- Guards one cable lug of a 1000 V terminal block against fingers from the front. Datum: block centre x = 0, foot z = 0, mm.
- Hinge seats for a 2.6 pivot at x 6, z 65.5, under hooks 14 to 16.8 either side of centre. Sprung jaws, 9.7 to 15.6 either side of centre, stand 1.5 outboard of the axis. A second hinge, with hooks of radius 3.2, sits at x -6.
- Housing walls: inner faces 36 apart, outer 40, top z 68.2, ending at x 59.6; the top edge dips to z 66 at x 14.25 and 43.75, either side of a break-out panel, and slopes from the first dip down to z 62.6 at x 7.5; shoulders at z 36.5 from x 59.6 to x 67.6. Recesses 1.2 deep, 11 wide, at x 53, top z 59.
- Live stud at x 29, top z 68; a 4 mm probe must reach it. The lug extends to about x 100.
- Opens past 90° with one finger, under 20 N, and stays open upright.
- Can be shortened by hand beyond the housing.
- V-0; 100,000 a year.

The lug needs a roof and two sides but an open end for the cable, so this is a tunnel with a 1.8 mm skin, injection moulded in PA6 V0. The cavity forms the roof, the core the inside, and two slides the skirts with their slits and barbs.

The roof crowns at z 77, 9 mm above the stud, so a fingertip at the 4.8 mm probe hole stays clear. The skirts rest on the shoulders. Catches 10 mm wide reach 1.1 mm into the wall recesses.

The 2.6 mm pivots carry cams that reach 3 mm from the axis. The jaws stand at 1.5 mm, so the cams push past them at 90° and hold the cover open. At 120° the sloping brow leans on the other hinge's hooks. That gives the lip a lever of about 10 to 1, the part's weak spot if forced.

A rounded lip at x 120.5 takes the finger. At x 69.4 a 1 mm slit, bridged by four webs, lets the shroud snap off.

The model, in build123d:

```python
"""Cover."""

from math import cos, radians, sin, tan
from build123d import *

DRAFT, PLAY = 0.5, 0.2
HALF_W = 20
STUD_X = 29
WALL = 2
SHOULDER = 36.5
WALL_TOP = 68.2
PANEL_W = 29.5
DIP_Z = 66
DIP_FLAT = 2.6
DIP_W = 8
PANEL_EDGES = STUD_X - PANEL_W / 2, STUD_X + PANEL_W / 2
RING_DEPTH = 0.3
SLIT = 1
HINGE_X, HINGE_Z = HINGE = 6, 65.5
KNUCKLE_R = 2.8
KNUCKLE_Y = 17
ARM_END = 20
PIVOT_D = 2.6
PIVOT_Y = 10.6
EYE_Y = 14
CAM_L, CAM_R = 2.5, 0.5  # passes the jaw's centre and keeps the cover open
SKIN, EAVE, CROWN, SEAM, SHOULDER_R = 1.8, 74, 77, 0.4, 1.4
BROW, BROW_ANGLE, BROW_R = (10.7, 70.4), 42, 10
LEG_X, SLIT_X, SHROUD_END, LIP_END, LIP_R = 60.4, 69.4, 108, 120.5, 16.5
PROBE_D, SIGN_TIP, SIGN_BASE, SIGN_W = 4.8, 42.5, 66, 28
CATCH_X, CATCH_Y, CATCH_Z, CATCH_W, CATCH_T = 53, HALF_W - WALL - PLAY / 2, 59, 10, 1.7  # above the lugs
BARB, BARB_L, BARB_RISE, BARB_LAND, BARB_LEAD = 1.2, 4, 0.6, 0.6, 0.6
JOINT = Plane.XZ
STANDING = (Align.CENTER, Align.CENTER, Align.MIN)


def patch(x0, x1, z0, z1, mode=Mode.ADD):
    """A rectangle between two corners, in the open sketch."""
    add(Pos((x0 + x1) / 2, (z0 + z1) / 2) * Face.make_rect(x1 - x0, z1 - z0), mode=mode)


def wall_edge(lift=0):
    """The side wall's top edge from the hinge outward; it dips at each side of the break-out panel."""
    inner, outer = PANEL_EDGES
    flat, ramp = DIP_FLAT / 2, DIP_W / 2
    points = [(HINGE_X + 1.5, HINGE_Z - 2.9), (inner - flat, DIP_Z), (inner + flat, DIP_Z), (inner + ramp, WALL_TOP),
              (outer - ramp, WALL_TOP), (outer - flat, DIP_Z), (outer + flat, DIP_Z), (outer + ramp, WALL_TOP)]
    return [(x, z + lift) for x, z in points]


def tunnel(inset, length):
    """The cover's section, a crowned roof on two skirts; the inside has draft."""
    width, low = HALF_W - inset, SHOULDER - inset
    foot = width + (EAVE - low) * tan(radians(DRAFT)) * bool(inset)
    with BuildPart() as body:
        with BuildSketch(Plane.YZ):
            with BuildLine():
                Polyline((-width, EAVE - 0.7 * inset), (-foot, low), (foot, low), (width, EAVE - 0.7 * inset))
                ThreePointArc((width, EAVE - 0.7 * inset), (0, CROWN - inset), (-width, EAVE - 0.7 * inset))
            make_face()
        extrude(amount=length, dir=(1, 0, 0))
    return body.part


def hood(inset):
    """The tunnel with its brow, which slopes down to the hinge, and round shoulders."""
    slope = Plane((BROW[0], 0, BROW[1]), z_dir=(-sin(radians(BROW_ANGLE)), 0, cos(radians(BROW_ANGLE))))
    section = tunnel(inset, LIP_END + 1)
    with BuildPart() as body:
        add(section)
        split(bisect_by=slope.offset(-inset), keep=Keep.BOTTOM)
        fillet(body.edges().filter_by(GeomType.ELLIPSE), BROW_R - inset)
        fillet([e for e in body.edges() if abs(e.center().Y) > KNUCKLE_Y and e.center().Z > CATCH_Z], 0.5 if inset else SHOULDER_R)
    return body.part


outside, inside, under_sign = hood(0), hood(SKIN), Pos(0, 0, -RING_DEPTH) * tunnel(0, SLIT_X)
with BuildPart() as room:  # open toward the hinge seats, between two thick arms
    add(inside)
    with BuildSketch():
        patch(0, ARM_END, KNUCKLE_Y, HALF_W)
        mirror(about=Plane.XZ)
    extrude(amount=CROWN, dir=(0, 0, 1), mode=Mode.SUBTRACT)
    Box(2 * BROW[0], 2 * KNUCKLE_Y, CROWN, align=STANDING)
with BuildPart() as sign:  # sunk triangular field on the roof
    with BuildSketch(Plane.XY.offset(EAVE)):
        Polygon((SIGN_TIP, 0), (SIGN_BASE, -SIGN_W / 2), (SIGN_BASE, SIGN_W / 2), align=None)
    extrude(amount=5)
    add(under_sign, mode=Mode.SUBTRACT)
with BuildPart() as cover:
    add(outside)
    add([room.part, sign.part], mode=Mode.SUBTRACT)
    with BuildSketch(JOINT) as skirt:  # the skirts follow the housing's walls
        Polygon(*wall_edge(SEAM), (LEG_X, WALL_TOP + SEAM), (LEG_X, SHOULDER), (SLIT_X - 1.8, SHOULDER),
                (SLIT_X, SHOULDER + 1.6), (SLIT_X + 1.8, SHOULDER), (SHROUD_END, SHOULDER), (SHROUD_END, EAVE - SKIN),
                (LIP_END + 1, EAVE - SKIN), (LIP_END + 1, CROWN + 1), (HINGE_X, CROWN + 1), HINGE, align=None)
        fillet(skirt.vertices().group_by(Axis.Y)[0].sort_by(Axis.X)[-1], 2.5)
    extrude(amount=HALF_W + 1, both=True, mode=Mode.INTERSECT)
    with BuildSketch() as plan:  # lifting lip
        patch(0, SHROUD_END, -HALF_W - 1, HALF_W + 1)
        with Locations((LIP_END - LIP_R, 0)):
            Circle(LIP_R)
        fillet(plan.vertices().filter_by_position(Axis.Y, -LIP_R, LIP_R).group_by(Axis.X)[0], 2)
    extrude(amount=CROWN + 1, mode=Mode.INTERSECT)
    with BuildSketch(Plane.YZ.offset(SLIT_X)):  # the shroud breaks off at a slit, which four webs bridge
        patch(-HALF_W, HALF_W, SHOULDER + 3.4, EAVE - 2)
        patch(SKIN + PLAY - HALF_W, HALF_W - SKIN - PLAY, EAVE - 2, CROWN + 1)
    extrude(amount=SLIT / 2, both=True, mode=Mode.SUBTRACT)
    with Locations((STUD_X, 0, CROWN)):  # for a 4 mm test probe
        Hole(PROBE_D / 2)
    for side in (-1, 1):
        plane, inward = JOINT.offset(side * HALF_W), (0, side, 0)
        with BuildSketch(plane), Locations(HINGE):  # knuckle
            Circle(KNUCKLE_R)
        extrude(amount=HALF_W - KNUCKLE_Y, dir=inward)
        with BuildSketch(plane), Locations(HINGE):  # pivot
            Circle(PIVOT_D / 2)
        extrude(amount=HALF_W - PIVOT_Y, dir=inward)
        with BuildSketch(JOINT.offset(side * (EYE_Y - 2 * PLAY))), Locations(HINGE):  # cam
            Polygon((-CAM_R, -CAM_L), (CAM_R, -CAM_L), (PIVOT_D / 2, 0), (-PIVOT_D / 2, 0), align=None)
            with Locations((0, -CAM_L)):
                Circle(CAM_R)
        extrude(amount=EYE_Y - 2 * PLAY - PIVOT_Y, dir=inward)
    with BuildSketch(Plane.YZ.offset(CATCH_X)):  # catches
        Polygon((CATCH_Y - CATCH_T, EAVE), (CATCH_Y - CATCH_T + 0.3, CATCH_Z - BARB_L),
                (CATCH_Y - BARB_LEAD, CATCH_Z - BARB_L), (CATCH_Y + BARB, CATCH_Z - BARB_RISE - BARB_LAND),
                (CATCH_Y + BARB, CATCH_Z - BARB_RISE), (CATCH_Y, CATCH_Z),
                (CATCH_Y, WALL_TOP + SEAM), (HALF_W - 1, WALL_TOP + SEAM), (HALF_W - 1, EAVE), align=None)
        mirror(about=Plane.YZ)
    extrude(amount=CATCH_W / 2, both=True)

result = cover.part
```
